Design the water elbow between a pool cleaner's tilt journal and its turning engine, 40,000 a year.

The pipe's axis leaves the level tilt axis at 30 degrees upward; measure from that crossing. The journal is polypropylene. Its flange face is a plane square to the tilt axis, 26.3 mm ahead of the crossing, with a 38.6 mm bore on the tilt axis. A groove 0.8 mm deep, 2.2 mm wide at the face and 1.6 mm at its floor, runs in it round both that bore and the pipe, at 21.6 mm radius.

The engine's ASA nose, 40 mm in diameter at its shoulder and 39.8 mm near its tip, reaches from 47 to 57 mm along the pipe and turns endlessly. Its shoulder is at 57. The hull cradles the elbow at 53.5 mm on a 46.1 mm circle. It bears on it at 29 mm to each side, 36 mm along and 10 mm below the pipe's axis, where 3.5 mm screws come in.

A hose pull of 80 N passes from hull to journal here. The hose hinges at 303 mm along the pipe and, crosswise to that, at 324 mm, and can pull sideways. Inside is 0.3 bar of suction. The joint to the journal is permanent and tight.

The elbow must weld to polypropylene and let ASA turn in it. Polypropylene does both, and runs on ASA with only water between them.

It is a straight tube, 46 mm outside, cut off at a slant by the journal's flange. The bore is 40.4 mm at the mouth, which gives the nose 0.2 mm of play all round, and narrows by 0.6 degrees a side so that one slide can draw it. The tube ends at 56.7 mm, 0.3 mm short of the engine's shoulder.

The slanted tube doesn't cover the whole journal bore. A round foot, 48 mm across and 2.5 mm thick, closes the rest. A pointed ridge on its face melts into the flange's groove under ultrasound. It is 1.2 mm high, 2 mm wide at its root and 0.4 mm at its tip. A ridge of 0.8 mm would be only as high as the groove is deep: the faces would meet when the tip only touched the floor, and the joint would neither hold nor seal. At 1.2 mm it melts down by 0.4 mm, and its section of 1.44 mm² fits into the groove's 1.52 mm².

The seam is longer than 136 mm, so the direct pull of 80 N puts less than 0.6 N on each millimetre. A sideways pull loads it far more: 80 N at the farther hinge, 294 mm from the flange, make 23.5 N·m, which puts at most 16 N on each millimetre, even if only a ring of 21.6 mm radius is counted. Over the groove's 1.6 mm floor that is 10 MPa. Polypropylene yields at about 30 MPa, so even a weld of half that strength holds.

Two 8 mm bosses reach out to the hull and take the screws in holes 9.7 mm deep.

The part in build123d (millimetres):

```python
"""Tilt elbow. The seat of the engine, in the pipe's frame. Its foot closes the journal, and is welded on by ultrasound."""

import math
from build123d import *

WALL = 2.5
DRAFT, PIN_DRAFT = 1, 0.6
PLAY = 0.3
CROSSING, RISE = 15, 30  # where the pipe leaves the tilt axis, and how steeply
PIPE = Pos(0, CROSSING, 0) * Rot(RISE, 0, 0)  # the pipe's frame, with its origin at the crossing and y up the pipe, placed in the journal's frame, whose y is the tilt axis
SMALL_PILOT = 2.9
SMALL_BOSS = 8
BARREL_END = 38
FLANGE_T = 3
ELBOW_FOOT = 24
WELD_R, WELD_BEAD = 21.6, 1.2  # the ridge is 0.4 higher than the journal's groove is deep, and melts down by that
FLANGE_Y = BARREL_END + PLAY
FIXING = (36, -10)
FIXING_X = 29
SEAT_S, SEAT_BORE, SEAT_R = 56.7, 20.2, 23  # the engine's nose turns in it with 0.2 of play


def profile(*runs, plane=Plane.XZ):
    """A face through points; a list among them is one smooth curve on from the point before."""
    edges, last = [], plane.from_local_coords(runs[0])
    for run in (*runs[1:], runs[0]):
        points = [plane.from_local_coords(p) for p in (run if isinstance(run, list) else [run])]
        if (points[-1] - last).length > 1e-6:
            edges.append(Edge.make_spline([last, *points]) if len(points) > 1 else Edge.make_line(last, points[0]))
        last = points[-1]
    return Face(Wire(edges))


def across(y, z=0.0):
    """The plane square to y, with x across and z up."""
    return Plane((0, y, z), (1, 0, 0), (0, -1, 0))


def peg(d, length, at, way=(0, 0, 1), taper=0.0):
    """A round pin from a point; taper is its draft, in degrees."""
    plane, end = Plane(at, z_dir=way), d / 2 - length * math.tan(math.radians(taper))
    return Solid.make_cone(d / 2, end, length, plane) if taper else Solid.make_cylinder(d / 2, length, plane)


def slab(x0, x1, y0, y1, z0, z1):
    return Solid.make_box(x1 - x0, y1 - y0, z1 - z0, Plane((x0, y0, z0)))


def pair(shape):
    return [shape, shape.mirror(Plane.YZ)]


FLANGE_FACE = FLANGE_Y + FLANGE_T
ELBOW_Z = (FLANGE_FACE - CROSSING) * math.tan(math.radians(RISE))


def weld_bead(root, tip):
    """A ridge, root and tip wide, that runs round both bores from the flange's face into it."""
    def plug(side):
        rows = ((FLANGE_FACE, WELD_R + side * root / 2), (FLANGE_FACE - WELD_BEAD, WELD_R + side * tip / 2))
        slanted = Solid.make_loft([Wire([Edge.make_ellipse(r, r / math.cos(math.radians(RISE)), across(y, ELBOW_Z))]) for y, r in rows], ruled=True)
        return slanted + Solid.make_cone(rows[0][1], rows[1][1], WELD_BEAD, across(FLANGE_FACE))
    return plug(1) - plug(-1)


def behind_flange(gap=0.0):
    """All that lies behind the journal's flange, in the pipe's frame."""
    return slab(-60, 60, -60, FLANGE_FACE + gap, -80, 80).moved(PIPE.inverse())


with BuildPart() as foot:
    add(peg(2 * ELBOW_FOOT, WALL, (0, FLANGE_FACE, 0), (0, 1, 0)))
    front = FLANGE_FACE + WALL
    extrude(profile((-40, front - 0.5), (0, front), (40, front - 0.5), (40, 60), (-40, 60), plane=Plane.XY), 60, both=True, mode=Mode.SUBTRACT)
    add(weld_bead(2, 0.4))  # the energy director
with BuildPart() as elbow:
    add(peg(2 * SEAT_R, SEAT_S, (0, 0, 0), (0, 1, 0)))
    add(pair(peg(SMALL_BOSS, FIXING_X - 15, (FIXING_X, *FIXING), (-1, 0, 0), -DRAFT)))
    add([behind_flange(), *pair(peg(SMALL_PILOT, 9.7, (FIXING_X, *FIXING), (-1, 0, 0), PIN_DRAFT))], mode=Mode.SUBTRACT)
    add(foot.part.moved(PIPE.inverse()))
    add(peg(2 * SEAT_BORE, SEAT_S, (0, SEAT_S, 0), (0, -1, 0), PIN_DRAFT), mode=Mode.SUBTRACT)

result = elbow.part
```
